Design the reflector of the spacecraft's main antenna, one a year. It must reach 38 dBi at 8.4 GHz, and it also sends at 32 GHz. Up to 1,600 mm across is free.

All sizes are from the rear face of its hub, on the axis.

- Behind: a mounting flange, 210 across, bonded to the hub.
- In front: a feed horn with a 60 mm foot, bonded to the hub. Its launcher, 35 across, passes through from behind.
- Subreflector: its outer focus lies 536 in front, and the dish's focus must fall there.
- Three struts carry the subreflector. Their sockets, 20 across, are potted through the dish at a radius of 260, 120° apart. They lean 13.2° toward the axis and cross the reflecting face 27 in front.

It works in sunlight and shade, in vacuum, and must not focus the sun's heat onto the horn.

Gain sets the diameter. At 8.4 GHz and 55% efficiency, 38 dBi needs about 1,220 mm. I take 1,440, which gives 39.5 and leaves room for losses.

One round shell of this size is cheapest spun from a disc, in 1.5 mm aluminium 5052-H32. The mandrel is a row of 20 short cones, each 30.5 mm wide in radius. They leave the true curve by 30.5² / (8 × 1,080) = 0.11 mm, little against the 9.4 mm wave at 32 GHz. The spun shape still has to be measured.

The focal length is 540. A flat hub, 220 across, seats the 210 flange and the horn, and moves the focus to 536 from its rear. A 40 mm hole passes the launcher. The three socket holes are drilled on the struts' own lean, so the sockets stand in line with them. White paint scatters sunlight and keeps the shell cool.

The part in FreeCAD (millimetres):

```python
"""Main dish."""

import math
import FreeCAD as App
import Part
from FreeCAD import Vector

DISH_D = 1440
DISH_FOCUS = 540
DISH_FLAT = 220
DISH_HOLE = 40
DISH_WALL = 1.5
TRIPOD_FOOT = 260
TRIPOD_HEAD = 140
TRIPOD_RISE = 540
TRIPOD_SOCKET = 20
TRIPOD_TAIL = 10
Y = Vector(0, 1, 0)
Z = Vector(0, 0, 1)


def atan(rise, run):
    return math.degrees(math.atan2(rise, run))


def spun(mandrel, wall):
    """A shell that lies outside the mandrel's (radius, z) line."""
    line = [Vector(r, 0, z) for r, z in mandrel]
    out = [Y.cross((b - a).normalize()) for a, b in zip(line, line[1:])]
    out = [out[0], *((a + b) * (1 / (1 + a.dot(b))) for a, b in zip(out, out[1:])), out[-1]]
    points = [p + n * wall for p, n in zip(line, out)] + line[::-1]
    section = Part.Face(Part.makePolygon(points + points[:1]))
    return section.revolve(Vector(0, 0, 0), Z, 360)


def paraboloid(d, focus, flat, hole, wall, rings):
    """A dish with a flat hub. It is spun on a mandrel of short cones"""
    radii = [flat / 2 + (d - flat) / 2 * k / rings for k in range(rings + 1)]
    return [(hole / 2, wall), *((r, wall + (r * r - radii[0] ** 2) / (4 * focus)) for r in radii)]


DISH_LINE = paraboloid(DISH_D, DISH_FOCUS, DISH_FLAT, DISH_HOLE, DISH_WALL, 20)
STRUT_Z = DISH_WALL + (TRIPOD_FOOT ** 2 - DISH_FLAT ** 2 / 4) / (4 * DISH_FOCUS)
TRIPOD_LEAN = atan(TRIPOD_FOOT - TRIPOD_HEAD, TRIPOD_RISE - STRUT_Z)
TRIPOD_SEATS = [
    App.Placement(Vector(0, 0, 0), App.Rotation(Z, 120 * k))
    * App.Placement(Vector(TRIPOD_FOOT, 0, STRUT_Z), App.Rotation(Y, -TRIPOD_LEAN))
    for k in range(3)
]


def make_main_dish():
    """The tripod's sockets are potted in its three holes."""
    dish = spun(DISH_LINE, DISH_WALL)
    for seat in TRIPOD_SEATS:
        hole = Part.makeCylinder(TRIPOD_SOCKET / 2, 4 * TRIPOD_TAIL, Vector(0, 0, -2 * TRIPOD_TAIL))
        dish = dish.cut(hole.transformed(seat.toMatrix()))
    return dish


result = make_main_dish()
Part.show(result)
```
